A pair of angular contact bearings sits in a block at the end of a ball screw. This part clamps their outer rings and keeps dirt out where the screw enters.

Sizes from the block's front face, on the screw's axis:

- The bearing seat is 28 in diameter; the first ring starts 1.5 inside it. Only the outer ring may be touched; the inner ring is 17.1 outside.
- A collar of 17 diameter turns in the opening at up to 3,000 rpm.
- Four M3 threads on a 30 square in the block.
- Peak thrust pulls the rings outward with 2,080 N.
- The moving carriage runs on over this part and the block; its opening is 42 wide and reaches 24.5 above the axis. Inside it, the heads of the ball nut's screws come within 7.6 of the block's face when the end bumpers are squeezed flat.
- Greased bearings, indoor air; 1,000 pieces a year.

The job is to press on the rings, not on the block. A spigot 2 long reaches the outer ring while the flange still stands 0.5 off the block, so all the screws' force goes into the rings. At 1.2 N m each M3 pulls 2 to 2.2 kN, depending on friction. Peak thrust takes 2,080 / 4 = 520 N of that, so the rings stay clamped.

The plate is C45 steel, 6 thick, milled with spigot, bore and outline in one set-up, and blackened. The screw heads are sunk 3, flush with the face, and 3 mm of steel stays under them. The front face then lies 6.5 from the block, 1.1 mm clear of the nut's screws. The outline is 40 square with R5 corners, 1 mm clear of the carriage's opening on each side.

The bore is 17.5, which leaves a gap of 0.25 round the collar as a seal without rubbing. Inside the spigot it opens to 23.5 for 1.5 mm, so nothing touches the inner ring.

CAD program (CadQuery, mm):

```python
"""Bearing cover. Origin: the face toward the rear block; the spigot points to +Z."""

import cadquery as cq

CLEAR = {3: 3.4, 4: 4.5, 5: 5.5, 6: 6.6}
COUNTERBORE = {3: 6.5, 4: 7.5, 5: 9.5, 6: 11}
REAR_W = 40
REAR_HOLES = 30
SHOULDER_BORE = 23.5
RETAINER_T, RETAINER_SPIGOT, RETAINER_RELIEF, RING_EDGE = 6, 2, 1.5, 0.3
RETAINER_SINK = 3
FIXED = (12, 28, 8)
COLLAR_D = 17
SPIGOT_D, GAP_SEAL_D = FIXED[1] - 0.1, COLLAR_D + 0.5

spigot = (
    cq.Workplane("XY")
    .circle(SPIGOT_D / 2)
    .extrude(RETAINER_SPIGOT)
    .faces(">Z")
    .edges()
    .chamfer(RING_EDGE)
)

cover = (
    cq.Workplane("XY")
    .rect(REAR_W, REAR_W)
    .extrude(-RETAINER_T)
    .edges("|Z")
    .fillet((REAR_W - REAR_HOLES) / 2)
    .union(spigot)
    .faces(">Z")
    .workplane(origin=(0, 0, 0))
    .cboreHole(GAP_SEAL_D, SHOULDER_BORE, RETAINER_RELIEF)
    .faces("<Z")
    .workplane(origin=(0, 0, 0))
    .rarray(REAR_HOLES, REAR_HOLES, 2, 2)
    .cboreHole(CLEAR[3], COUNTERBORE[3], RETAINER_SINK)
)

result = cover
```
